- Drives two legs of a walking toy, one on each side of a frame, half a turn apart.
- Datum: gear axis, frame's middle plane.
- Driving gear: 16 teeth, module 1, 20°, 5 mm wide, at 18 mm.
- Frame plates: inner faces at 2.8 mm, outer faces at 5.5 mm, with 17.5 mm windows for this gear to turn in. The leg rods start at 5.9 mm, so no axle can pass.
- Crank radius 5.3 mm. A child pushes one pin in from each face: 3.4 mm shank, reaching 3.3 mm past the middle plane, held by friction.
- 92 rpm, greased. Stalled: 16 N on one pin, across the crank arm.
- 400,000 a year.

No axle may cross the rods' path, so the gear carries its own bearings: a 17.3 mm hub on each face, running in the plate's window with 0.2 mm of play. That size does two jobs. It encloses the pin bosses, which reach 8.4 mm from the axis, and it stays under the tooth roots at 8.75 mm. The hubs end at 5.7 mm, 0.2 mm short of the rods.

Twenty teeth of module 1 fit the 18 mm centre distance. The pin holes go right through, so either face can take a pin. Six crush ribs grip the shank over the middle 2.8 mm, and the hole widens outward from there to guide it.

Moulded in ABS, the gear is hollowed to a 1.8 mm web. Four sunk pads inside the hub take the gates, away from teeth and bearing. The web also has two spare holes and a small hexagon.

The part in CadQuery (millimetres):

```python
"""Crank gear. Its hubs run in the frame's windows; a pin goes into one hole from each face, and is gripped at the web."""

import math
import cadquery as cq

DRAFT = 1                   # degrees, on whatever lies along the pull
SEAT_L = 2.8                # a press fit is straight for this length, and drafted beyond it
GRIP, PIN_GRIP = 0.2, 0.15  # on the diameter of a press fit, at its crush ribs: twice what a moulding strays, and less on the slim crank pins
SEAT_PLAY, CRUSH_W, CRUSH_RIBS = 0.1, 0.25, 6
END_PLAY = 0.2              # between layers that slide on each other
LEAD_IN = 0.3
GATE_SINK = 0.5             # a gate on a face that runs past something lies this far below it
SIDE_MODULE = 1
CRANK_TEETH = 20
SIDE_WIDTH = 5
CRANK_HUB_D = 17.3
GEAR_WEB = 1.8
GEAR_RIM = 1.3
SPARE_HOLE_AT, CRANK_HOLE_D, CRANK_BOSS_D = 4.3, 3.4, 6.2
GATE_PAD_D, GATE_PAD_AT = 2.4, 7.1   # four pads inside a crank gear's hub take its gates
BACKLASH = 0.12             # modules, off each tooth
CRANK_R = 5.3
PLATE_OUT = 5.5
HUB_END = PLATE_OUT + END_PLAY
SHAFT_AF = 3
SLOPE = math.tan(math.radians(DRAFT))


def polar(point, radius, angle):
    return point[0] + radius * math.cos(math.radians(angle)), point[1] + radius * math.sin(math.radians(angle))


def gear_outline(module, teeth):
    """Involute teeth of 20 degrees, the first on +X."""
    pressure, pitch_r = math.radians(20), module * teeth / 2
    base_r, root_r = pitch_r * math.cos(pressure), pitch_r - module * 1.25
    tip_r, foot_r = pitch_r + module, max(base_r, root_r + 0.1)
    thickness = module * (math.pi / 2 - BACKLASH)

    def flank(radius):
        roll = math.acos(min(base_r / radius, 1))
        return math.degrees(thickness / (2 * pitch_r) + math.tan(pressure) - pressure - math.tan(roll) + roll)

    outline = cq.Workplane("XY")
    for k in range(teeth):
        middle = k * 360 / teeth
        up, down = [
            [polar((0, 0), r, middle + side * flank(r)) for r in (root_r, foot_r, (foot_r + tip_r) / 2, tip_r)]
            for side in (-1, 1)
        ]
        outline = outline.lineTo(*up[0]) if k else outline.moveTo(*up[0])
        outline = (
            outline.lineTo(*up[1])
            .threePointArc(up[2], up[3])
            .lineTo(*down[3])
            .threePointArc(down[2], down[1])
            .lineTo(*down[0])
        )
    return outline.close()


def ribbed_hole(diameter, depth, grip=GRIP):
    """A hole whose crush ribs grip a peg of that diameter."""
    ribs = (
        cq.Workplane("XY")
        .polarArray(diameter / 2, 90, 360, CRUSH_RIBS)
        .rect(2 * GRIP, CRUSH_W)
        .extrude(depth)
    )
    core = cq.Workplane("XY").circle((diameter - grip) / 2).extrude(depth)
    return cq.Workplane("XY").circle((diameter + SEAT_PLAY) / 2).extrude(depth).cut(ribs).union(core)


def post(places, diameter, start, end, taper):
    """Round bosses or holes that narrow from start to end."""
    height = abs(end - start)
    cone = cq.Solid.makeCone(
        diameter / 2,
        diameter / 2 - height * math.tan(math.radians(taper)),
        height,
        cq.Vector(0, 0, start),
        cq.Vector(0, 0, math.copysign(1, end - start)),
    )
    return cq.Workplane("XY").pushPoints(places).eachpoint(lambda loc: cone.moved(loc))


GATE_PADS = [polar((0, 0), GATE_PAD_AT, angle) for angle in (50, 130, 230, 310)]

holes = [(CRANK_R, 0), (-CRANK_R, 0)]

# half of the gear, with its hub
hub_tip = HUB_END - LEAD_IN
hub_tip_d = CRANK_HUB_D - 2 * (hub_tip - SIDE_WIDTH / 2) * SLOPE
gear = (
    gear_outline(SIDE_MODULE, CRANK_TEETH)
    .extrude(SIDE_WIDTH / 2)
    .union(post([(0, 0)], CRANK_HUB_D, SIDE_WIDTH / 2, hub_tip, DRAFT))
    .union(post([(0, 0)], hub_tip_d, hub_tip, HUB_END, 45))
)

# the hollow leaves a rim, a web and the bosses of the crank pins
hollow = (
    cq.Sketch()
    .circle(CRANK_HUB_D / 2 - GEAR_RIM)
    .push(holes)
    .circle(CRANK_BOSS_D / 2, mode="s")
    .reset()
    .clean()
    .vertices(">Y or <Y")
    .fillet(0.6)
    .reset()
)
gear = gear.cut(
    cq.Workplane("XY", origin=(0, 0, HUB_END))
    .placeSketch(hollow)
    .extrude(-(HUB_END - GEAR_WEB / 2), taper=DRAFT)
)

# crank pin holes: lead-in, drafted part, ribbed seat
mouth_d = CRANK_HOLE_D + SEAT_PLAY + 2 * (HUB_END - SEAT_L / 2) * SLOPE
gear = gear.cut(post(holes, mouth_d, HUB_END, SEAT_L / 2, DRAFT))
gear = gear.cut(post(holes, mouth_d - SEAT_PLAY + 2 * LEAD_IN, HUB_END, HUB_END - LEAD_IN, 45))
seat = ribbed_hole(CRANK_HOLE_D, SEAT_L / 2, PIN_GRIP)
for x, y in holes:
    gear = gear.cut(seat.translate((x, y, 0)))

gear = gear.union(gear.mirror("XY"))
gear = gear.union(post(GATE_PADS, GATE_PAD_D, GEAR_WEB / 2, HUB_END - GATE_SINK, DRAFT))
gear = gear.cut(
    cq.Workplane("XY")
    .pushPoints([(0, SPARE_HOLE_AT), (0, -SPARE_HOLE_AT)])
    .circle(CRANK_HOLE_D / 2)
    .extrude(GEAR_WEB, both=True)
)
gear = gear.cut(
    cq.Workplane("XY")
    .polygon(6, (SHAFT_AF - 0.2) / math.cos(math.radians(30)))
    .extrude(GEAR_WEB, both=True)
)

result = gear
```
